- Carries a belt pulley's drive to a bevel gear inside a robot's wrist. 300 a year.
- All places in mm along the shaft, from the point where the gears' axes cross.
- Bevel gear: bore 14, from 15.5 to 26.5, with a 0.5 shim behind it.
- Ball bearings 17 × 35 × 10 at 29 to 39 and 48 to 58.
- Lip seal for a 22 mm shaft, from 40 to 47: grease on the gear's side, a dry belt on the other.
- Two spacer rings, bore 17.1, from 58 to 62.
- Pulley: bore 14, from 62 to 77.
- Gear and pulley have keys 5 × 5 × 10, and are each clamped by an M5 screw and a disc at the shaft's end.
- 2 N m at peak, reversing, up to 6000 rpm.

The parts go on from both ends, so the shaft is thickest in the middle and steps down each way: 22 mm, then 17, then 14. The 22 mm collar does two jobs. Its ends locate both bearings, and the seal's lip runs on it. The seal goes on over the collar's pulley end, where a plain 0.5 mm chamfer at 45° would start at 21 mm, and could fold or cut the lip. So that edge has a 25° lead-in, 2.6 mm long, from 19.6 mm up to 22. It ends at 45.4, clear of the lip, which runs near 42; this leaves the bearing a shoulder 1.3 mm high.

Torque is small: 2 N m on a 7 mm radius is 290 N at the key. The ends decide the material. Under each keyway only 1.5 mm remain over the M5 thread, and the screw's pull goes through that section. Pre-hardened 42CrMo4 bar stands it as delivered. The collar needs more: at 6000 rpm it runs under the seal's lip at 6.9 m/s, which calls for 55 HRC, and the bar has about 30. So after turning, the collar alone is induction-hardened to 55 HRC and plunge-ground. Journals and seats are ground after the hardening too, which takes out any warp.

Bearing journals are ground 0.01 mm over size for a light press fit; the 14 mm seats are 0.02 mm under, so that gear and pulley slide on. The shaft ends 0.5 mm inside both. The 17 mm journal also stops 1 mm short of the pulley. So one screw clamps the pulley against its spacers, the other the gear against its shim.

The part in FreeCAD (millimetres):

```python
"""Cross shaft."""

import math
import FreeCAD as App
import Part
from FreeCAD import Vector

LEAD_IN = 0.5     # chamfer at seats and spigots
PITCH = {3: 0.5, 4: 0.7, 5: 0.8, 6: 1.0, 8: 1.25, 10: 1.5, 12: 1.75, 32: 1.5}
TAP_DRILL = {3: 2.5, 4: 3.3, 5: 4.2, 6: 5.0, 8: 6.8, 10: 8.5, 12: 10.2, 32: 30.5}
TAP_RUN_OUT = 3   # pitches drilled past a blind thread
POINT = math.tan(math.radians(20))   # length of a 140 degree drill point, to its radius

SLIP = 0.02       # on the diameter, off a shaft end that slides into an H7 bore
JOURNAL_GRIP = 0.01
STUB_D, KEY, KEY_LENGTH = 14, 5, 10    # gear and pulley each sit on 14 mm with a 5 mm key
PULLEY_Z = 6
PULLEY_RIM = 2
PULLEY_FACE = 13
PULLEY_TOP = PULLEY_Z + PULLEY_RIM + PULLEY_FACE
PULLEY_6_Y = -56
KEY_FLOOR = 4
BEARING = (17, 35, 10)                    # 6003
BEVEL_FRONT = 15.5
BEVEL_BACK = 26.5
BEARING_Z = 29
CAP_SEAT = -PULLEY_6_Y
CAP_END = 3 - PULLEY_6_Y
GEAR_SHIM, BEARING_SHIM = 0.5, 1          # nominal; picked at assembly for the gears' backlash, and for 0.02 to 0.05 of end play in each pair of bearings
CROSS_SEAL = (22, BEARING[1], 7)          # between the cross shaft's bearings: it parts the gears' grease from the belt
LIP_START, LIP_ANGLE = 19.6, 25           # lead-in for that seal's lip, on the collar's pulley end: its small diameter, and degrees from the axis
CROSS_BEARING_Z = CAP_END - BEARING_SHIM - BEARING[2]


def keyway(a, b):
    """A round-ended pocket between centres at heights a and b, from the key's floor outwards."""
    w = KEY / 2
    p1, p2 = Vector(KEY_FLOOR, -w, a), Vector(KEY_FLOOR, -w, b)
    p3, p4 = Vector(KEY_FLOOR, w, b), Vector(KEY_FLOOR, w, a)
    wire = Part.Wire([
        Part.LineSegment(p1, p2).toShape(),
        Part.Arc(p2, Vector(KEY_FLOOR, 0, b + w), p3).toShape(),
        Part.LineSegment(p3, p4).toShape(),
        Part.Arc(p4, Vector(KEY_FLOOR, 0, a - w), p1).toShape(),
    ])
    return Part.Face(wire).extrude(Vector(STUB_D / 2 - KEY_FLOOR, 0, 0))


def end_thread(d, top, depth, down):
    """A blind tapped hole on the axis; down is 1 or -1 along z."""
    core, drilled = TAP_DRILL[d] / 2, depth + TAP_RUN_OUT * PITCH[d]
    way = Vector(0, 0, down)
    thread = Part.makeCylinder(d / 2, depth, Vector(0, 0, top), way)
    drill = Part.makeCylinder(core, drilled, Vector(0, 0, top), way)
    point = Part.makeCone(core, 0, core * POINT, Vector(0, 0, top + down * drilled), way)
    return thread.multiFuse([drill, point]).removeSplitter()


# From the bevel gear's seat through two bearings to the pulley's seat; an end screw holds each.
start = BEVEL_FRONT + 0.5
end = CAP_SEAT + PULLEY_TOP - 0.5
gear_end = BEVEL_BACK + GEAR_SHIM
collar = BEARING_Z + BEARING[2]
pulley_seat = CAP_SEAT + PULLEY_Z - 1
stub = (STUB_D - SLIP) / 2
journal = (BEARING[0] + JOURNAL_GRIP) / 2
seal = CROSS_SEAL[0] / 2
slope = math.tan(math.radians(LIP_ANGLE))

profile = [
    (0, start),
    (stub - LEAD_IN, start),
    (stub, start + LEAD_IN),
    (stub, gear_end),
    (journal - LEAD_IN, gear_end),
    (journal, gear_end + LEAD_IN),
    (journal, collar),
    (seal - LEAD_IN, collar),
    (seal, collar + LEAD_IN),
    (seal, CROSS_BEARING_Z - (seal - LIP_START / 2) / slope),
    (LIP_START / 2, CROSS_BEARING_Z),
    (journal, CROSS_BEARING_Z),
    (journal, pulley_seat - LEAD_IN),
    (journal - LEAD_IN, pulley_seat),
    (stub, pulley_seat),
    (stub, end - LEAD_IN),
    (stub - LEAD_IN, end),
    (0, end),
]
points = [Vector(0, r, z) for r, z in profile]
section = Part.Face(Part.makePolygon(points + points[:1]))
shaft = section.revolve(Vector(0, 0, 0), Vector(0, 0, 1), 360)

for tool in (
    keyway(start - 3, start + KEY_LENGTH - KEY / 2),
    keyway(end - KEY_LENGTH + KEY / 2, end + 3),
    end_thread(5, start, 11, 1),
    end_thread(5, end, 11, -1),
):
    shaft = shaft.cut(tool)

result = shaft
Part.show(result)
```
